- Rear shell of a toy's infrared handset, with room for its two AA cells (up to 14.5 × 50.5 mm), side by side.
- Datum: seam with the front shell; x from the middle, z from the bottom edge. Without its mast, the front shell is 94 mm high and at most 56 mm wide.
- Front shell: 4.4 mm pilot bosses reach 1 mm over the seam at (x, z) 20.2, 24; −20.2, 70; 0, 6; −7, 88.3.
- Key board: 1 mm FR4, rear face 4 mm in front of the seam, screwed to the front shell at (x, z) 0, 26.5 and −10.3, 54. Its keys lie up to 15 mm round 0, 26.5 and 0, 69.5, and between the two. A hard thumb presses with 30 N; the board must not bend away.
- Infrared LED: 5 mm, in the middle of the top edge, half in each shell.
- Contacts: 0.2 mm spring strips 14.5 mm high, one joining both cells at the top, two single ones with solder tags below. Each leaf needs about 2.7 mm.
- Cover: 32 × 63 mm, 1 mm thick, with two tongues at its lower end and one 2.3 mm screw at the top.
- 100,000 a year.

The cells set the depth. Their bay is 29.6 mm wide, 56 mm long and 14.8 mm deep, which leaves 2.75 mm for the leaf at each end of the longest cell. With the cover's recess, the shell is 18.2 mm deep.

ABS, injection moulded with 1 mm walls and sprayed silver, forms shell and bay in one piece. Slots in the bay's ends grip the contact strips by their edges, and a rib behind each leaf stops it before it is bent for good. Small windows form the catches for the cover's tongues and pass the solder tags.

Nine posts stand on the bay's floor and end 0.1 mm behind the key board. If one takes the whole thumb, 30 N on its 2.6 mm tip is about 6 MPa. But the middle post, at (x, z) 0, 44, stands on 29.6 × 56 mm of 1 mm floor. Alone under the thumb, that would bend by about 0.9 mm at some 50 MPa, more than ABS stands. So two posts flank it beside the bay's walls, at ±13.8, 44. Across the 27.6 mm between them, 25 mm of the board's height at 20 GPa resists with 48 × 20,000 × (25 / 12) / 27.6³ = 95 N/mm, and the floor with 30 / 0.9 = 33 N/mm. Once the gap is closed, both give by 30 / 128 = 0.23 mm, and the floor bears about 13 MPa.

A key 10 mm from the nearest post would bend the board away by 0.4 mm or more. So the other six posts, also beside the bay's walls, back the lower keys at ±7, 16 and ±13.8, 28, and the outer keys below z 69.5 at ±13.8, 61. Behind the top keys, two 1 mm ribs at x ±9 stand on the back of the cover's recess, run from the bay's top wall up to z 78 and end level with the posts. Each key beside the middle line has its middle within 6 mm of a post or rib. The bend goes with the cube of that distance, so about 0.4 × 0.6³ = 0.09 mm is left. The two keys on that line round 0, 69.5 have none behind them, but lie between the posts and ribs at the sides. At 0, 74 the board spans 18 mm from rib to rib, and bends by 30 / 95 × (18 / 27.6)³ = 0.09 mm; at 0, 65 it spans about 24 mm, and bends by 30 / 95 × (24 / 27.6)³ = 0.21 mm. The key board carries its parts on this side: its designer is asked to keep them 1 mm clear of the posts and ribs.

Screws go in from the back, in four wells: the two at the sides are tied to the bay's walls, those at the bottom and top to the outer wall. Half a hole in the top edge closes round the LED. The mast and thumb wheel at the top are moulded on as ornaments.

CAD program (build123d, mm):

```python
"""Handset rear."""

import math
from build123d import *

WALL = 1
GAP = 0.2
DRAFT, SLIM = 1, 0.55  # degrees, on walls and on ribs, bosses and bores
PAST = 2  # a room runs this far past the parting
LEAD = 0.3  # lead-in at the mouth of a bore
PILOT_D = 1.8
CLEAR_D = 2.5
WELL_D = 4.9
BOSS_D = 4.4
SPIGOT = 1
SEAT = 2.5
CELL_D = 14.3
CELL_PITCH = 14.8
SIDE = Plane.YZ  # sketches (y, z), heights along x
FRONT = Plane.XZ  # sketches (x, z), heights toward the viewer
PLAN = Plane.XY  # sketches (x, y), heights along z
CUT = Mode.SUBTRACT


def polar(centre, radius, angle):
    return centre[0] + radius * math.cos(math.radians(angle)), centre[1] + radius * math.sin(math.radians(angle))


def both(half):
    """A symmetric outline from its right half."""
    return [*half, *[(-p[0], *p[1:]) for p in reversed(half) if p[0]]]


def flipped(points, side):
    return [(side * p[0], *p[1:]) for p in points]


def rect(u0, u1, v0, v1, r=0):
    return [(u0, v0, r), (u1, v0, r), (u1, v1, r), (u0, v1, r)]


def inward(points):
    """The inward normal of each edge of a polygon."""
    edges = list(zip(points, [*points[1:], points[0]]))
    hand = math.copysign(1, sum(a[0] * b[1] - b[0] * a[1] for a, b in edges))
    return [Vector(a[1] - b[1], b[0] - a[0]).normalized() * hand for a, b in edges]


def inset(points, by):
    """The polygon (u, v, corner radius) with its edges moved in, all alike or each by its own amount."""
    by = by if isinstance(by, list) else [by] * len(points)
    normals, moved = inward(points), []
    for k, p in enumerate(points):
        a, b = normals[k - 1], normals[k]
        det = a.X * b.Y - a.Y * b.X
        shift = Vector(by[k - 1] * b.Y - by[k] * a.Y, by[k] * a.X - by[k - 1] * b.X) / det if abs(det) > 1e-6 else b * by[k]
        convex = (Vector(*points[(k + 1) % len(points)][:2]) - Vector(*p[:2])).dot(a) > 0
        radius = max(p[2] - (by[k - 1] + by[k]) / 2 * (1 if convex else -1), 0.3) if len(p) > 2 and p[2] else 0
        moved.append((p[0] + shift.X, p[1] + shift.Y, radius))
    return moved


def outline(plane, points, height=0):
    """A closed sketch of lines and corner arcs, at a height over the plane."""
    spots = [Vector(p[0], p[1], height) for p in points]
    ways = [((spots[k - 1] - s).normalized(), (spots[(k + 1) % len(spots)] - s).normalized()) for k, s in enumerate(spots)]
    halves = [math.radians(a.get_angle(b)) / 2 for a, b in ways]
    legs = [p[2] / math.tan(h) if len(p) > 2 else 0 for p, h in zip(points, halves)]
    room = [0.96 * (spots[k] - spots[k - 1]).length / max(legs[k] + legs[k - 1], 1e-9) for k in range(len(spots))]
    legs = [leg * min(1, room[k], room[(k + 1) % len(spots)]) for k, leg in enumerate(legs)]
    edges = []
    for k, (s, (a, b), leg, half) in enumerate(zip(spots, ways, legs, halves)):
        edges.append(Edge.make_line(spots[k - 1] + ways[k - 1][1] * legs[k - 1], s + a * leg))
        if leg:
            crown = s + (a + b).normalized() * leg * (1 - math.sin(half)) / math.cos(half)
            edges.append(Edge.make_three_point_arc(s + a * leg, crown, s + b * leg))
    return plane * Wire(edges)


def pad(plane, points, start, end, draft=DRAFT, wall=0, edge=0):
    """The outline drawn from start to end, narrowing by the draft; edge rounds its far end. With wall: the room inside it."""
    way, slope = math.copysign(1, end - start), math.tan(math.radians(draft))
    heights = (start - way * PAST, end - way * wall) if wall else (start, end)
    wires = [outline(plane, inset(points, wall + slope * way * (h - start)), h) for h in heights]
    solid = Solid.make_loft(wires, ruled=True) if draft else Solid.extrude(Face(wires[0]), plane.z_dir * (heights[1] - heights[0]))
    if edge > wall:
        solid = solid.fillet(edge - wall, solid.faces().sort_by(Axis(plane.origin, plane.z_dir * way))[-1].edges())
    return solid


def peg(plane, at, d, start, end, draft=DRAFT):
    """A round post or hole, d across at start and narrowing toward its end (widening with a negative draft)."""
    base = Plane(plane.from_local_coords((*at, start)), plane.x_dir, plane.z_dir * math.copysign(1, end - start))
    length = abs(end - start)
    if not draft:
        return Solid.make_cylinder(d / 2, length, base)
    return Solid.make_cone(d / 2, d / 2 - length * math.tan(math.radians(draft)), length, base)


def bar(plane, points, start, end):
    return pad(plane, points, start, end, 0)


def hole(plane, at, d, start, end):
    return peg(plane, at, d, start, end, 0)


def cored(plane, at, mouth, end, mouth_d, end_d):
    """A hole with a lead-in at its mouth."""
    length = abs(end - mouth)
    base = Plane(plane.from_local_coords((*at, mouth)), plane.x_dir, plane.z_dir * math.copysign(1, end - mouth))
    return turned([(0, -0.2), (mouth_d / 2 + LEAD + 0.2, -0.2), (mouth_d / 2, LEAD), (end_d / 2, length), (0, length)], base)


def taper(length, draft=SLIM):
    """How much a diameter changes over that length."""
    return 2 * abs(length) * math.tan(math.radians(draft))


def pin_hole(plane, at, d, mouth, end):
    """It has no draft, so that a pin stands or runs true in it."""
    return cored(plane, at, mouth, end, d, d)


def pilot(plane, at, mouth, end, d=PILOT_D):
    return cored(plane, at, mouth, end, d + 0.04, d + 0.04 - taper(mouth - end))


def stroke(points, width):
    """The outline of a line of that width along the points."""
    spots = [Vector(*p[:2]) for p in points]
    normals = [Vector(a.Y - b.Y, b.X - a.X).normalized() for a, b in zip(spots, spots[1:])]
    mitres = [(a + b) / (1 + a.dot(b)) * width / 2 for a, b in zip([normals[0], *normals], [*normals, normals[-1]])]
    return [tuple(s + m)[:2] for s, m in zip(spots, mitres)] + [tuple(s - m)[:2] for s, m in zip(spots, mitres)][::-1]


def serrated(centre, radius, depth, count):
    return [polar(centre, radius - depth * (k % 2), 180 * k / count) for k in range(2 * count)]


def turned(points, plane=PLAN):
    """An outline (radius, height, corner radius) revolved about the plane's normal."""
    return plane * Solid.revolve(Face(outline(Plane.XZ, points)), 360, Axis.Z)


def well_pins(plane, spots, way, reach, at=0):
    return [peg(plane, s, WELL_D, at + way * SEAT, at + way * reach, -SLIM) for s in spots]


def wells(plane, spots, way, reach, at=0):
    add(well_pins(plane, spots, way, reach, at), mode=CUT)


def well_posts(plane, spots, way, reach, at=0):
    return [peg(plane, s, WELL_D + 2 * WALL, at, at + way * reach, -SLIM) for s in spots]


def sockets(plane, spots, way, at=0):
    return [pin_hole(plane, s, BOSS_D + 2 * GAP, at, at + way * SPIGOT) + hole(plane, s, CLEAR_D, at, at + way * (SEAT + 0.5)) for s in spots]


def well_bosses(plane, spots, way, reach, at=0):
    add(well_posts(plane, spots, way, reach, at), mode=CUT)
    add(sockets(plane, spots, way, at))


def spigots(plane, spots, way, at=0):
    add([hole(plane, s, BOSS_D + 0.6, at - way, at + way * (SPIGOT + 0.5)) for s in spots])


def pilot_bosses(plane, spots, way, reach, at=SPIGOT, d=PILOT_D):
    """Tubes whose tips, at that height, face the screw."""
    tip, root = way * at, way * (at - reach)
    add([peg(plane, s, BOSS_D, tip, root, -SLIM) - pilot(plane, s, tip, root - way, d) for s in spots], mode=CUT)


def rib(plane, line, tip, root, width=1.0):
    """A rib along the line, that wide at its tip and drafted toward its root."""
    return pad(plane, stroke(line, width), tip, root, -SLIM)


CONTACT_OFF = 0.9
LEAF_STOP = 2.25
BAY_LENGTH, BAY_DEPTH = 56, CELL_D + 0.5
COVER_LIP, COVER_LAP = 2.3, 1.4  # from the underside of a cover to the face of its housing; how far it laps the bay
CONTACT_HIGH = 14.5
LEAF_WIDE = 5
LEG_FROM = LEAF_WIDE / 2 + 0.6
TAG_EYE = (4.6, -2.6)
COVER_SCREW = (0, BAY_LENGTH + 3.4)
COVER_SCREW_LENGTH = 7


def bay_plane(y, z):
    """x across the cells, y along them from the bay's lower end, z out of its floor."""
    return Plane((0, y, z), (-1, 0, 0), (0, 1, 0))


def cell_lines(cells):
    return [(k - (cells - 1) / 2) * CELL_PITCH for k in range(cells)]


def cut_bay(plane, cells):
    """In a body: the bay with the slots of its contacts and the stops of their leaves, the cover's recess and its screw hole."""
    half = cells * CELL_PITCH / 2
    add(pad(plane, rect(-half, half, 0, BAY_LENGTH), 0, BAY_DEPTH + 1, -SLIM), mode=CUT)
    add(bar(plane, rect(-half - COVER_LAP, half + COVER_LAP, -COVER_LAP, BAY_LENGTH + 6), BAY_DEPTH, BAY_DEPTH + 5), mode=CUT)
    add(pilot(plane, COVER_SCREW, BAY_DEPTH, BAY_DEPTH - COVER_SCREW_LENGTH), mode=CUT)
    tee = both([(0.5, -0.5), (0.5, CONTACT_OFF + 0.36), (1.9, CONTACT_OFF + 0.36), (1.9, 2.2)])  # it holds the edges of two contacts
    backs = [rect(u, u + 0.9, -0.5, CONTACT_OFF - 0.14) for u in (LEG_FROM + 0.1, -LEG_FROM - 1)]
    stop = pad(PLAN, rect(-0.45, 0.45, -0.5, LEAF_STOP - 0.04), 10, -0.5, -SLIM) & bar(SIDE, [(-1, -1), (3, -1), (3, 3.6), (0.4, 10.5), (-1, 10.5)], -1, 1)
    for end, way, first in ((0, 1, 1), (BAY_LENGTH, -1, 0)):
        place = lambda x: plane.location * Pos(x, end) * Rot(0, 0, 90 - 90 * way)
        add([place(k * CELL_PITCH - half) * pad(PLAN, tee, CONTACT_HIGH - 0.5, -0.5, -SLIM) for k in sorted({0, cells, *range(first, cells, 2)})])
        add([place(x) * solid for x in cell_lines(cells) for solid in (stop, *(pad(PLAN, back, CONTACT_HIGH - 0.5, -0.5, -SLIM) for back in backs))])


def line_bay(plane, cells):
    """In a room: the bay's walls, the boss of its screw, the windows that form the cover's catches, and the slots of the solder tags."""
    half, outer = cells * CELL_PITCH / 2, cell_lines(cells)[:: cells - 1]
    add(pad(plane, rect(-half - WALL, half + WALL, -WALL, BAY_LENGTH + WALL), -WALL, BAY_DEPTH + 3, -SLIM), mode=CUT)
    add(bar(plane, rect(-half - 3.7, half + 3.7, -COVER_LAP - WALL, BAY_LENGTH + 7.2), BAY_DEPTH - WALL, BAY_DEPTH + 5), mode=CUT)
    x, y = COVER_SCREW
    add(pad(plane, rect(x - 2.2, x + 2.2, y - 3, y + 4.5), BAY_DEPTH - COVER_SCREW_LENGTH - WALL, BAY_DEPTH, -SLIM), mode=CUT)
    add([bar(plane, rect(u - 4.3, u + 4.3, -COVER_LAP - 2.2, 0.1 - COVER_LAP), BAY_DEPTH + 1.15, BAY_DEPTH - 1.2) for u in outer])
    add([bar(plane, rect(u - TAG_EYE[0] - 1.8, u - TAG_EYE[0] + 1.8, CONTACT_OFF - 0.45, CONTACT_OFF + 0.65), -3, 0.1) for u in outer])


HANDSET_HIGH = 94
HANDSET_FRONT = 10
HANDSET_OUTLINE = both([(6, 0, 8), (20, 4.5, 22), (27.6, 22, 24), (24.6, 47, 70), (27.8, 71, 24), (20, 89.5, 22), (6, HANDSET_HIGH, 8)])
HANDSET_BAY = bay_plane(1.1, 15)
HANDSET_BACK = HANDSET_BAY.origin.Y + BAY_DEPTH + COVER_LIP
GRIP_EDGE = [(14, 97), (9.8, 87.6), (16.5, 80.5, 12), (19, 71.5, 16), (16.6, 62.5, 10), (11.6, 56, 3), (11.6, 44.5, 3), (17.5, 35.2, 1), (33, 34.6), (33, 97)]
HANDSET_SCREWS = [(20.2, 24), (-20.2, 70), (0, 6), (-7, 88.3)]
KEY_BOARD_Y, KEY_BOARD_THICK, KEY_BOARD_SCREWS = 5, 1, [(0, 26.5), (-10.3, 54)]
SMALL_SCREW, BOARD_PROPS = 1.7, both([(0, 44), (13.8, 61), (13.8, 44), (13.8, 28), (7, 16)])
UPPER_KEYS, LOWER_KEYS, LAMP_AT, EMITTER_Z = (0, 69.5), (0, 26.5), (-11.5, 83.3), HANDSET_HIGH - WALL - 1.1
MAST_X, MAST_RINGS, THUMB_WHEEL, MEDALLION_D = -22.8, (69, 72, 75), (14, 89.6), 13
WHEEL_RIBS = 26
MAT_THICK = 1.2


def key_outlines():
    def sector(centre, inner, outer, a0, a1, slant0=0, slant1=0):
        arc = lambda r, a, b: [(*polar(centre, r, a), 0.6), (*polar(centre, r / math.cos(math.radians((b - a) / 2)), (a + b) / 2), r), (*polar(centre, r, b), 0.6)]
        return arc(outer, a0 - slant0, a1 + slant1) + arc(inner, a1, a0)

    keys = [sector(UPPER_KEYS, 9.7, 14.8, a + 10, a + 80, 3.5, 3.5) for a in (0, 90, 180, 270)]
    keys += [[(x, UPPER_KEYS[1] + way * z, r) for x, z, r in ((7.3, 1.6, 0.5), (4.6, 7.5, 7), (-4.6, 7.5, 7), (-7.3, 1.6, 0.5))] for way in (1, -1)]
    keys += [[(x, z + dz, r) for x, dz, r in ((7.8, 0, 1.6), (3.6, 2.6, 9), (-3.6, 2.6, 9), (-7.8, 0, 1.6), (-3.6, -2.6, 9), (3.6, -2.6, 9))] for z in (48, 39.5)]
    for side in (1, -1):
        keys += [flipped(sector(LOWER_KEYS, 8.6, 14.4, -14, 33, 0, 5), side), flipped(sector(LOWER_KEYS, 8.6, 14.4, -76, -33), side)]
    return keys


def grip_zone(turn, grow=0):
    """The part of the front that a grip covers; the second grip is the first turned half round."""
    points = inset(GRIP_EDGE, -grow)
    return [(-p[0], HANDSET_HIGH - p[1], *p[2:]) for p in points] if turn else points


def handset_skin(way, wall=0, grow=0):
    depth = (HANDSET_FRONT if way > 0 else HANDSET_BACK) + grow
    return pad(FRONT, inset(HANDSET_OUTLINE, -grow), 0, way * depth, DRAFT if way < 0 else 2, wall, (6 if way > 0 else 5) + grow)


def mast(way, wall=0):
    rings = [p for z in MAST_RINGS for p in ((3.5, z - 1), (5.3, z - 0.9, 0.8), (5.3, z + 0.9, 0.8), (3.5, z + 1))]
    profile = rect(0, 3.5 - wall, 66, 85) if wall else [(0, 66), (3.5, 66), *rings, (3.5, 89.5), (3.2, 90), (3.2, 99, 1), (2.1, 100), (2, 109.5, 1.8), (0, 109.5)]
    whole = turned(profile, Plane((MAST_X, 0, 0), (0, -way, 0), (0, 0, 1)).rotated((0, 0, 180)))
    return whole if wall else whole & bar(FRONT, rect(-30, 0, 60, 120), 0, way * 6)


def emitter_seat(way):
    return Rot(0, 0, 90 * way) * hole(PLAN, (0, 0), 5.02, HANDSET_HIGH - 3, HANDSET_HIGH + 1)


def board_props():
    """Posts on the cell bay and ribs on the back of the cover's recess: they back the board against a thumb."""
    tip = KEY_BOARD_Y - KEY_BOARD_THICK - 0.1
    ribs = [rib(FRONT, [(x, 71.5), (x, 78)], tip, 0.5 - HANDSET_BAY.origin.Y - BAY_DEPTH) for x in (9, -9)]  # behind the top keys
    return [peg(FRONT, s, 2.6, tip, -0.6, -DRAFT) for s in BOARD_PROPS] + ribs


def handset_body(way):
    with BuildPart() as body:
        add([handset_skin(way), mast(way)])
        if way > 0:
            add([pad(FRONT, grip_zone(turn, 0.1), -1, 13, -SLIM) for turn in (0, 1)], mode=CUT)
            add(peg(FRONT, LOWER_KEYS, MEDALLION_D + 0.8, HANDSET_FRONT - 0.5, HANDSET_FRONT + 0.4, 5) - peg(FRONT, LOWER_KEYS, MEDALLION_D - 0.8, HANDSET_FRONT, HANDSET_FRONT + 1, -5))
            spigots(FRONT, HANDSET_SCREWS, -1)
        else:
            add(bar(FRONT, serrated(THUMB_WHEEL, 8.2, 0.8, WHEEL_RIBS), 0, -2.8))
            add(board_props())
            cut_bay(HANDSET_BAY, 2)
            wells(FRONT, HANDSET_SCREWS, -1, 20)
    return body.part


def handset_room(way):
    with BuildPart() as room:
        add([handset_skin(way, WALL), mast(way, WALL), emitter_seat(way)])
        if way > 0:
            pilot_bosses(FRONT, HANDSET_SCREWS, -1, 11)
            pilot_bosses(FRONT, KEY_BOARD_SCREWS, -1, 6, -KEY_BOARD_Y, 0.8 * SMALL_SCREW)
            ledge = [(2, EMITTER_Z - 0.08), (2, EMITTER_Z - 1.1), (4.1, EMITTER_Z - 1.1), (4.1, HANDSET_HIGH), (3.1, HANDSET_HIGH), (3.1, EMITTER_Z - 0.08)]
            add([pad(FRONT, flipped(ledge, side), 0, HANDSET_FRONT, -SLIM) for side in (1, -1)], mode=CUT)  # they carry the infrared LED's flange
            add([peg(FRONT, (0, z), 1.6, KEY_BOARD_Y + MAT_THICK, HANDSET_FRONT, -DRAFT) for z in (15, 33.5, 52.7, UPPER_KEYS[1])], mode=CUT)  # they hold the mat down
            add([bar(FRONT, inset(points, -0.15), 7, 11) for points in key_outlines()] + [hole(FRONT, LAMP_AT, 3.1, 6, 11)])
        else:
            line_bay(HANDSET_BAY, 2)
            flutes = [bar(FRONT, stroke([polar(THUMB_WHEEL, r, 180 * k / WHEEL_RIBS) for r in (4.5, 9)], 0.6), 0, -0.5) for k in range(-3, 22, 2)]
            add([shape - handset_skin(-1, grow=0.3) for shape in (hole(FRONT, THUMB_WHEEL, 9.8, 0, -1.3), *flutes)])  # the thumb wheel's face
            add(board_props(), mode=CUT)
            add([rib(FRONT, [s, (s[0] + u, s[1] + v)], 0, -20, 5.6) for s, (u, v) in zip(HANDSET_SCREWS, ((-5, 0), (5, 0), (0, -5.4), (-0.8, 5)))], mode=CUT)  # they tie the bosses to the walls
            well_bosses(FRONT, HANDSET_SCREWS, -1, 20)
    return room.part


body = handset_body(-1)
room = handset_room(-1)

with BuildPart() as shell:
    add(body)
    add(room, mode=CUT)

result = shell.part
```
